We need the floor and both end walls of a small robot's watertight hull, 20 a year. Taking the hull's middle at axle height as datum, it fits between two 3 mm aluminium side plates with inner faces at x = ±97. Their outline is 482 long and reaches 61 down, with the lower corners cut 41 x 45 degrees, and a strip of plate must stay free along the joint. A rim sits on top at 70 up. The front wall takes one M22 panel unit at 48 up; the rear wall takes three at the same height, 50 apart, and a regulator on two M4 screws 60 apart at 8 up. A 3 kg tray stands on four M4 points at x = ±64, y = ±55, and sees 20 g when the robot drops off a kerb. Rain and road dirt outside.

Floor and ends can be one strip, which leaves only the seams to the sides and rim to weld. I laser-cut it from 2 mm 5052-H32, which bends and welds well, and make it 194 wide to fit between the plates.

Four 45 degree bends with a 2 mm inside radius form the tub. The sloped corners are 38 x 38 and follow the side plates' cut corners. With the floor's underside at 57 down and the end walls at y = ±237, about 4 mm of side plate stands proud all along the seam for the weld.

The panel units get 22.3 holes. The tray puts 3 kg × 20 g / 4, or about 150 N, on each foot. Its four 7.1 holes take closed, pressed-in M4 standoffs, so the floor stays tight. They are masked during powder coating, as the standoffs go in afterwards.

The model, in CadQuery:

```python
"""Hull belly."""

import math

import cadquery as cq

CLEAR = {3: 3.4, 4: 4.5, 5: 5.5, 6: 6.6, 8: 8.4}
STANDOFF = {3: 4.2, 4: 7.1}
PANEL_HOLE = 22.3
HULL_X, HULL_Y, HULL_LOW, HULL_HIGH, HULL_CHINE = 100, 237, -57, 70, 38
SIDE_T = 3
BELLY_T = 2
PANEL_Z = 48
TAIL_HOLES = (-50, 0, 50)
SHUNT_Z = 8
SHUNT_SCREWS = [(-30, 0), (30, 0)]
TRAY_FEET = [(x, y) for x in (-64, 64) for y in (-55, 55)]
CENTRE = [(0, 0)]

y, z = HULL_Y - BELLY_T / 2, HULL_LOW + BELLY_T / 2


def trough(out, radius):
    """The filled hull section, its skin lying `out` beyond the middle line of the sheet."""
    mitre = out * math.tan(math.radians(22.5))
    half = [(y - HULL_CHINE + mitre, z - out), (y + out, z + HULL_CHINE - mitre), (y + out, HULL_HIGH)]
    width = HULL_X - SIDE_T
    return (
        cq.Workplane("YZ", origin=(-width, 0, 0))
        .polyline([(-a, b) for a, b in half[::-1]] + half)
        .close()
        .extrude(2 * width)
        .edges("|X and (not >Z)")
        .fillet(radius)
    )


def holes(plane, origin, points, d, depth):
    return cq.Workplane(plane, origin=origin).pushPoints(points).circle(d / 2).extrude(depth)


# bent at an inside radius of one thickness
belly = trough(BELLY_T / 2, 2 * BELLY_T).cut(trough(-BELLY_T / 2, BELLY_T))

result = (
    belly
    .cut(holes("XZ", (0, -HULL_Y, PANEL_Z), CENTRE, PANEL_HOLE, -BELLY_T))
    .cut(holes("XZ", (0, HULL_Y, PANEL_Z), [(x, 0) for x in TAIL_HOLES], PANEL_HOLE, BELLY_T))  # IEC 60947-5-1 panel holes
    .cut(holes("XZ", (0, HULL_Y, SHUNT_Z), SHUNT_SCREWS, CLEAR[4], BELLY_T))
    .cut(holes("XY", (0, 0, HULL_LOW), TRAY_FEET, STANDOFF[4], BELLY_T))
)
```
